This half ring, one of two round a turbine's rotor, slows the compressor's air and shuts in the rotor's cooling air. Make 24 a year. Measure rearward from the casing's recess face, and radii from the shaft.

- Casing recess: radius 1,130.1, 15 mm deep.
- Air arrives between radii 910 and 1,000. The last wheel ends at -35.
- Rotor fins: tip radius 787 from 40 to 240, and 1,001 from 1,584 to 1,616. Keep 3 mm cold gaps.
- Nozzle rail: face at 1,441, bore radius 1,050. Bucket wings begin at 1,635.
- A seal ring, radii 1,042.2 to 1,082 and 36 mm long, sits in our rear face and bridges 3 mm to the rail. Its 12 mm lobe is at radius 1,085, mid-arc.

Air is at 23 bar and 480 °C. The rotor needs some of it between the two sets of fins.

Two walls form the diffuser, and four lens-shaped struts in each half hang the inner wall from the outer one. The passage grows from 0.56 to 1.69 m² in 620 mm. That is steep, and the flow remains to be tested.

The outer wall seats in the recess at radius 1,130 and is welded to the casing. The inner wall is bored to radius 790 over the front fins. Behind them it flares to a lip of radius 1,004 over the rear fins, ending 5 mm short of the bucket wings. Six 60 mm holes let cooling air in between the fins.

The rear face has a groove 33.2 mm deep for the seal, with a socket for its lobe.

Struts and curved walls in one piece call for a casting. Sand casting from a foam pattern needs no lasting tool for 24 halves. CrMo steel suits the heat; it is preheated for welding, then stress relieved, since the weld would otherwise stay hard and go on moving at 480 °C, and bored afterwards, so that distortion does not eat the 3 mm gaps.

CAD program (CadQuery, mm):

```python
"""Inner barrel.

x runs along the shaft toward the compressor, and z points up. The casing's recess face is at x = 60, so a place given rearward from it lies at 60 less that figure.
"""

import cadquery as cq

PLAY = 0.2
TIP_END = (60, 1000)
SHELL_FRONT = -1380
FIN_R = 1001
SEAL_RAIL_R = 1050
FACE_SEAL_T = 36
FACE_SEAL_W = 40
FACE_SEAL_LOBE = 12
FACE_SEAL_AIR = 0.3
BARREL_SEAL_X, BARREL_SEAL_GAP, BARREL_SEAL_R = SHELL_FRONT + 2, 3, SEAL_RAIL_R - 8  # on the first nozzle's rail
GROOVE_DEPTH = FACE_SEAL_T - BARREL_SEAL_GAP + PLAY
GROOVE_R = BARREL_SEAL_R + FACE_SEAL_W + FACE_SEAL_AIR
BARREL_R = 1130
BARREL_BORE_R = 790
OUTER_BARREL = [TIP_END, (-560, 1130), (-560, 1180), (-300, BARREL_R), (TIP_END[0], BARREL_R)]  # the diffuser's outer wall
BARREL_LIP_X, BARREL_LAND_R = -1570, FIN_R + 3  # a lip round the fins on the drum's flange shuts the rotor's cooling air in; it stops short of the buckets' wings
INNER_BARREL = [
    (85, 909), (-560, 860),
    (-1103, 860), (-1147.78, 880.32),  # far from the shaft, small fillets of a section are drawn as bevels
    (-1340, 1100), (BARREL_SEAL_X, 1100),
    (BARREL_SEAL_X, GROOVE_R), (BARREL_SEAL_X + GROOVE_DEPTH, GROOVE_R),  # the face seal's groove
    (BARREL_SEAL_X + GROOVE_DEPTH, BARREL_SEAL_R), (BARREL_LIP_X, BARREL_SEAL_R),
    (BARREL_LIP_X, BARREL_LAND_R), (-1345, BARREL_LAND_R),
    (-1160, BARREL_BORE_R), (85, BARREL_BORE_R),
]
BARREL_STRUTS, BARREL_STRUT_X, BARREL_STRUT = (22.5, 67.5, 112.5, 157.5), -330, (380, 70)
BARREL_STRUT_ROOM = [(-100, 830), (-100, 1060), (-550, 1150), (-550, 830)]
BARREL_AIR = (15, 45, 75, 105, 135, 165)  # cooling air for the rotor, between the labyrinths


def half_ring(points):
    """A section turned about the shaft, over the upper half."""
    return cq.Workplane("XY").polyline(points).close().revolve(180, (0, 0, 0), (1, 0, 0))


def clock(piece, angle):
    """An upright piece turned about the shaft to its clock angle."""
    return piece.rotate((0, 0, 0), (1, 0, 0), angle - 90)


def strut(x, size, room):
    """An upright strut of lens section that fills the room between two walls."""
    chord, thick = size
    nose, tail, half = thick / 5, thick / 14, thick / 2
    front, rear = chord / 2 - nose, -chord / 2
    return (
        cq.Workplane("XY", origin=(x, 0, 0))
        .moveTo(front, nose)
        .threePointArc((0, half), (rear, tail))
        .lineTo(rear, -tail)
        .threePointArc((0, -half), (front, -nose))
        .threePointArc((front + 0.7 * nose, 0), (front, nose))
        .close()
        .extrude(max(p[1] for p in room) + 10)
        .intersect(half_ring(room))
    )


# Half of the compressor's diffuser: its struts carry the barrel round the rotor's mid section.
vane = strut(BARREL_STRUT_X, BARREL_STRUT, BARREL_STRUT_ROOM)
barrel = half_ring(OUTER_BARREL)
for angle in BARREL_STRUTS:
    barrel = barrel.union(clock(vane, angle))
barrel = barrel.union(half_ring(INNER_BARREL))

air_hole = cq.Workplane("XY", origin=(-950, 0, 865)).circle(60 / 2).extrude(-85)
for angle in BARREL_AIR:
    barrel = barrel.cut(clock(air_hole, angle))

# For the lobe that keeps each half of the seal from turning.
socket = (
    cq.Workplane("YZ", origin=(BARREL_SEAL_X, 0, BARREL_SEAL_R + FACE_SEAL_W + FACE_SEAL_LOBE / 4))
    .circle(FACE_SEAL_LOBE / 2 + FACE_SEAL_AIR)
    .extrude(GROOVE_DEPTH)
)
result = barrel.cut(socket)
```
